A robot's wrist has a long gear room closed by a bolted cover, and the flat joint must hold splashing oil at up to 0.3 bar. Datum is the centre of the room's front end, with x along the room. The opening has round ends of 54 mm radius about x = 0 and x = -282. The joint faces reach about 81 mm from the front centre and 71 mm from the rear one.

M5 screws pass at (67, 0), (-345, 0), (30, ±60), (-60, ±65.5), (-150, ±64.5), (-235, ±63.5) and (-306, ±58.5); 6 mm dowels stand at (-15, 68) and (-195, -63). The cover's position allows 0.5 mm between the faces. 400 joints are built a year, and dealers open them for repair.

Both faces are milled flat and the gap is given, so a 0.5 mm flat gasket fits. I die-cut it from card, an oil-proof fibre jointing. A repair then needs only a new gasket, with no sealant to scrape off or to get into the gears.

The outline is 430 mm long and narrows from 156 mm near the front to 140 mm near the rear. It is two arcs, of 78 mm radius about the front centre and 70 mm about the rear one, joined by straight tangents, and stays about 3 mm inside the joint's edge at the front and 1 mm at the rear. A four-sided outline of the same length, with its rear corners rounded to 68 mm, would reach 71.8 mm from the rear centre, up to 0.8 mm past the edge, where the card can show and catch paint. The inner edge follows the opening to within 1 mm, so nearly the full width of the faces is used.

Screw holes are 5.5 mm and dowel holes 6.6 mm, so the gasket drops over the dowels without tearing. Between each screw hole and the oil at least 6 mm of clamped jointing remains.

The model, in FreeCAD:

```python
"""Gear gasket."""

import math
import FreeCAD as App
import Part
from FreeCAD import Vector

CLEARANCE = {3: 3.4, 4: 4.5, 5: 5.5, 6: 6.6, 8: 9, 10: 11, 12: 13.5, 16: 17.5}
GASKET_T = 0.5
CHEEK_R = 82
GEAR_TAIL_R = 72
GEAR_ROOM_R = 54
SPUR_M = 2
SPUR_Z = 47
SPUR_STEP = SPUR_M * SPUR_Z
A5_CROSS = -3 * SPUR_STEP


def polar(r, angle):
    return r * math.cos(math.radians(angle)), r * math.sin(math.radians(angle))


def outline(points, height):
    """A straight block through corners (x, y, radius), rounded at each corner."""
    corners = [Vector(x, y, 0) for x, y, radius in points]
    block = Part.Face(Part.makePolygon(corners + corners[:1])).extrude(Vector(0, 0, height))
    for x, y, radius in points:
        middle = Vector(x, y, height / 2)
        block = block.makeFillet(radius, [e for e in block.Edges if e.CenterOfMass.distanceToPoint(middle) < 0.01])
    return block


def stadium(x0, r0, x1, r1):
    """Two circles on the x axis and their common tangents."""
    a = math.degrees(math.acos((r0 - r1) / (x1 - x0)))
    p, q = [[Vector(x, 0, 0) + Vector(*polar(r, s * a), 0) for s in (1, -1)] for x, r in ((x0, r0), (x1, r1))]
    return Part.Face(Part.Wire([
        Part.Arc(p[0], Vector(x0 - r0, 0, 0), p[1]).toShape(),
        Part.LineSegment(p[1], q[1]).toShape(),
        Part.Arc(q[1], Vector(x1 + r1, 0, 0), q[0]).toShape(),
        Part.LineSegment(q[0], p[0]).toShape(),
    ]))


GEAR_COVER_SCREWS = [(67, 0), (A5_CROSS - 63, 0)] + [(x, s * z) for s in (1, -1) for x, z in ((30, 60), (-60, 65.5), (-150, 64.5), (-235, 63.5), (-306, 58.5))]
GEAR_COVER_PINS = [(-15, 68), (-195, -63)]


def screw_holes(size, points, height):
    return [Part.makeCylinder(CLEARANCE[size] / 2, height, Vector(x, y, 0)) for x, y in points]


HOLE_R = GEAR_ROOM_R - 1
GEAR_GASKET_HOLE = [(HOLE_R, HOLE_R, HOLE_R - 4), (A5_CROSS - HOLE_R, HOLE_R, HOLE_R - 2), (A5_CROSS - HOLE_R, -HOLE_R, HOLE_R - 2), (HOLE_R, -HOLE_R, HOLE_R - 4)]
face = stadium(A5_CROSS, GEAR_TAIL_R - 2, 0, CHEEK_R - 4)  # arcs about both centres keep the card inside the joint's edge
thickness = GASKET_T
holes = [outline(GEAR_GASKET_HOLE, thickness), *screw_holes(5, GEAR_COVER_SCREWS, thickness), *screw_holes(6, GEAR_COVER_PINS, thickness)]

part = face.extrude(Vector(0, 0, thickness))
for hole in holes:
    part = part.cut(hole)

result = part
Part.show(result)
```
